- Brings a status LED's light from behind a transceiver cage to the front panel. 300,000 a year, −40 to 85 °C.
- Datum in mm: x forward from the host connector's posts, y from the middle, z from the board.
- LED at x −16, y 0; keep z 0 to 1 free.
- Panel hole 2.54, centred at y 0, z 13.05; panel 0.8 to 2.6 thick about x 43.8.
- The cage's rear wall has its outer face at x −12.6, is 0.25 thick, and has two 1.9 holes at y ±7.8, z 3.9. Inside, the side walls begin at y ±9.3.
- A metal fork at x 36.3 to 36.55 has a round 2.5 seat at z 13.05, open 1.5 at the top.
- Between them lies a heat sink, x −11.9 to 34.7, with a lane 3.0 wide along y 0. The lane's floor is at z 11.25 and rises up to 0.7.
- Nothing above z 18 or behind x −22.
- Fitted and removed without tools.

Polycarbonate is clear, stands 85 °C and is tough enough for snap pegs, so one moulding does both jobs.

The guide is 2.4 square with rounded corners. It starts at z 1.3 over the LED, turns forward at a 4.2 radius and runs at z 14.1. That leaves 0.3 mm each side in the lane and 0.95 mm over the lifted sink, but under 0.1 mm at its front edge, where a shallow step brings the pipe down to the panel hole. The rear bend is tight for its width and will leak some light, so brightness is to be tested.

A yoke behind the wall carries two arms with barbed pegs. Pinched, they enter the holes; released, each barb catches about 0.4 mm behind the edge.

Only the pegs fix the length. The 2.3 tip slides in the 2.5 seat, because by 85 °C the pipe outgrows the metal by about 0.18 mm.

The mould parts in the pipe's middle plane, with a slide between the arms and a polished pin at each optical face.

The part in CadQuery (millimetres):

```python
"""Light pipe."""

import math

import cadquery as cq

T = 0.25
SEAM = 0.02
REAR = -12.6
PIPE_W, PIPE_R, TIP_D, TIP_LEAD, TIP_X, TIP_Z, RUN_Z = 2.4, 0.7, 2.3, 0.3, 44.3, 13.05, 14.1
LED_X, FOOT_Z = -16, 1.3
FORK_X = 36.3
PIPE_PATH = [(LED_X, FOOT_Z), (LED_X, 5.9, 4), (-17.8, RUN_Z, 4.2), (32, RUN_Z, 5), (FORK_X - 0.9, TIP_Z, 3.5), (FORK_X - 0.3, TIP_Z)]
YOKE_REAR, YOKE_FRONT, YOKE_Z, YOKE_H, YOKE_HALF, ARM_W = -19.2, -16.5, 3.9, 3.0, 9.2, 1.8
ARM_END = REAR - SEAM
PEG_D, PEG_HOLE_Y, PEG_HOLE_D, PEG_PRESS = 1.3, 7.8, 1.9, 0.04  # the arms press their pegs outward in the holes
PEG_Y = PEG_HOLE_Y + (PEG_HOLE_D - PEG_D) / 2 + PEG_PRESS
BARB_X, BARB_L, BARB_OUT, BARB_D = REAR + T + 0.05, 1.0, 0.5, (1.0, 0.8)


def rounded_path(points):
    """A line through the points in x, z, with an arc of the given radius at each inner one."""
    path = cq.Workplane("XZ").moveTo(*points[0])
    for before, (x, z, r), after in zip(points, points[1:-1], points[2:]):
        corner = cq.Vector(x, z)
        back = (cq.Vector(*before[:2]) - corner).normalized()
        ahead = (cq.Vector(*after[:2]) - corner).normalized()
        reach = r / math.tan(back.getAngle(ahead) / 2)
        start, end = corner + back * reach, corner + ahead * reach
        path = path.lineTo(start.x, start.y).tangentArcPoint((end.x, end.y), relative=False)
    return path.lineTo(*points[-1]).wire()


low, high = YOKE_Z - YOKE_H / 2, YOKE_Z + YOKE_H / 2

# Yoke with two arms, which are pinched to let their barbed pegs into the rear wall
pipe = (
    cq.Workplane("XZ")
    .moveTo(ARM_END + 1, low)
    .lineTo(YOKE_REAR + 0.5, low)
    .tangentArcPoint((YOKE_REAR, low + 0.5), relative=False)
    .lineTo(YOKE_REAR, high - 1.2)
    .tangentArcPoint((YOKE_REAR + 1.2, high), relative=False)
    .lineTo(ARM_END + 1, high)
    .close()
    .extrude(YOKE_HALF, both=True, taper=0.6)
)

# The room between the light pipe's arms, with draft toward the front
pocket_rear, pocket_front = YOKE_HALF - ARM_W - 0.07, YOKE_HALF - ARM_W
pocket = (
    cq.Workplane("XY", origin=(0, 0, YOKE_Z))
    .polyline([(YOKE_FRONT, -pocket_rear), (ARM_END, -pocket_front), (ARM_END, pocket_front), (YOKE_FRONT, pocket_rear)])
    .close()
    .extrude(YOKE_H, both=True)
    .edges("|Z and <X")
    .fillet(0.5)
)
arm_ends = cq.Workplane("XY", origin=(ARM_END, 0, YOKE_Z)).box(-ARM_END, 20, 2 * YOKE_H, centered=(False, True, True))
pipe = pipe.cut(pocket).cut(arm_ends)

for side in (-1, 1):
    peg = (
        cq.Workplane("YZ", origin=(ARM_END, side * PEG_Y, YOKE_Z))
        .circle(PEG_D / 2)
        .extrude(BARB_X + BARB_L - ARM_END)
    )
    barb = (
        cq.Workplane("YZ", origin=(BARB_X, side * (PEG_Y + BARB_OUT), YOKE_Z))
        .circle(BARB_D[0] / 2)
        .workplane(offset=BARB_L)
        .center(-side * BARB_OUT, 0)
        .circle(BARB_D[1] / 2)
        .loft()
    )
    pipe = pipe.union(peg).union(barb)

# Light guide, and its round tip that passes through the fork
guide = (
    cq.Workplane("XY", origin=(LED_X, 0, FOOT_Z))
    .placeSketch(cq.Sketch().rect(PIPE_W, PIPE_W).vertices().fillet(PIPE_R))
    .sweep(rounded_path(PIPE_PATH), transition="transformed")
)
tip = (
    cq.Workplane("YZ", origin=(PIPE_PATH[-1][0], 0, TIP_Z))
    .circle(TIP_D / 2)
    .extrude(TIP_X - PIPE_PATH[-1][0])
    .faces(">X")
    .edges()
    .chamfer(TIP_LEAD)
)

result = pipe.union(guide).union(tip)
```
